A service robot's battery pack stands upright on the chassis and is lifted out from above. Something must locate its foot front and back, while a well and a strap higher up hold it sideways and down. The pack weighs 4.2 kg and measures 181 mm in x and 77 in y, with its bottom edges rounded to 2 mm. From the centre of its footprint, the 5 mm steel floor has M5 threads at x = ±100, y = -18. Allow for a knock of 1 g along y, in dry indoor use, and for 100 robots a year.

The pack has to drop in without fuss and then not slide forward or back. A shallow channel does that: 78 mm between its sides, so 0.5 mm of play on each side of the 77 mm pack, and 20 mm deep inside.

I cut it from 2 mm 5052 sheet, which bends well. The inside bend radius is 2 mm, the same as the pack's edge, so the pack sits flat. The channel is 120 mm long. At 1 g the pack pushes a side with 41 N; acting 10 mm up, that bends the 120 x 2 mm wall to about 5 MPa.

The screws must stay out from under the pack. A strip 18 mm wide runs on from the floor through both open ends to 218 mm overall and carries 5.5 mm holes at x = ±100. A 9.5 mm screw head there is still nearly 5 mm clear of the pack. The strip lies wholly in the flat of the floor, so two bends finish the piece.

The part in FreeCAD (millimetres):

```python
"""Battery tray."""

import FreeCAD as App
import Part
from FreeCAD import Vector

SIDES = (1, -1)  # the robot's left (+x) and right
BRACKET_T = 2
BATTERY_SIZE = (181, 77, 167)
TRAY_SCREWS = [(side * 100, -18) for side in SIDES]
TRAY_LENGTH, TRAY_HEIGHT, TRAY_EAR = 120, 22, 18
CLEAR = {2: 2.4, 2.2: 2.6, 2.9: 3.3, 3: 3.4, 4: 4.5, 5: 5.5, 6: 6.6}


def channel(half, web, tips, thickness):
    """A U section, given by its inside: half its width, the level of its web and that of its tips."""
    outer, base = half + thickness, web - thickness
    points = [
        (-half, tips), (-half, web), (half, web), (half, tips),
        (outer, tips), (outer, base), (-outer, base), (-outer, tips),
    ]
    points = [Vector(0, y, z) for y, z in points]
    return Part.Face(Part.makePolygon(points + points[:1]))


def round_bends(shape, z, radius):
    """Round the lengthwise edges at a level."""
    edges = [e for e in shape.Edges if abs(e.CenterOfMass.x) < 0.01 and abs(e.CenterOfMass.z - z) < 0.01]
    return shape.makeFillet(radius, edges)


x, y = TRAY_SCREWS[0]

section = channel(BATTERY_SIZE[1] / 2 + 0.5, BRACKET_T, TRAY_HEIGHT, BRACKET_T)
section.translate(Vector(-TRAY_LENGTH / 2, 0, 0))
tray = section.extrude(Vector(TRAY_LENGTH, 0, 0))
tray = round_bends(tray, BRACKET_T, BRACKET_T)
tray = round_bends(tray, 0, 2 * BRACKET_T)

width = 2 * x + TRAY_EAR
ears = Part.makeBox(width, TRAY_EAR, BRACKET_T, Vector(-width / 2, y - TRAY_EAR / 2, 0))
ears = ears.makeFillet(5, [e for e in ears.Edges if abs(e.CenterOfMass.z - BRACKET_T / 2) < 0.01])
tray = tray.fuse(ears).removeSplitter()

holes = [Part.makeCylinder(CLEAR[5] / 2, BRACKET_T + 2, Vector(px, py, -1)) for px, py in TRAY_SCREWS]
result = tray.cut(holes).removeSplitter()
Part.show(result)
```
